In a hollow joint drive, cables must pass through a shaft that spins at up to 3,200 rpm. This part shields them. It also carries the slow output's motion back to an encoder at the rear.

Measured back from the output face: the output has a 12.05 mm bore that ends 19 mm in. The spinning shaft has a 13 mm bore and lies between 20 and 84.5 mm. The encoder's magnet ring, 12.04 mm in the bore and 2 mm thick, sits from 85.5 to 87.5 mm and must turn with the output. Near the axis, the fixed end cap begins at 89 mm.

The cable is up to 5 mm thick and is threaded in before its plug is fitted. We build 200 drives a year.

The output's bore and the magnet ring both call for 12 mm outside, which leaves 0.5 mm to the spinning shaft. A 1 mm wall leaves a 10 mm way for the 5 mm cable, with room to thread it.

The tube is 86 mm long. It starts 2 mm inside the output face, is glued over 17 mm of the output's bore, and ends 1 mm short of the fixed cap. The rest stands free, with only the light magnet ring at its end.

12 × 1 mm is a stock size of drawn tube, but its outside may be 0.1 mm over or under. At 12.1 mm it enters neither the output nor the magnet ring; at 11.9 mm it can lean in the output's bore until it touches the spinning shaft. The order must therefore call for 11.95 to 12.00 mm outside, drawn or ground, and each length is gauged before it is cut. The part is then only sawn and tumbled. Tumbling takes off the burrs that would cut the cable. I choose stainless steel 304 because the magnet ring sits directly on the tube, and plain steel would draw its field away from the encoder.

The size alone does not keep the tube straight enough. At 11.95 mm, its lean and the magnet ring's own play can still put the ring 0.5 mm off centre, which is all the room it has inside the encoder. A bush in the drive's open rear end must therefore hold the tube central while the glue sets, before the ring and the end cap go on.

CAD program (CadQuery, mm):

```python
"""Wire tube."""

import cadquery as cq

CAP_Z = -89


def tube(d, inside, z0, z1):
    return cq.Workplane("XY", origin=(0, 0, z0)).circle(d / 2).circle(inside / 2).extrude(z1 - z0)


result = tube(12, 10, CAP_Z + 1, -2)
```
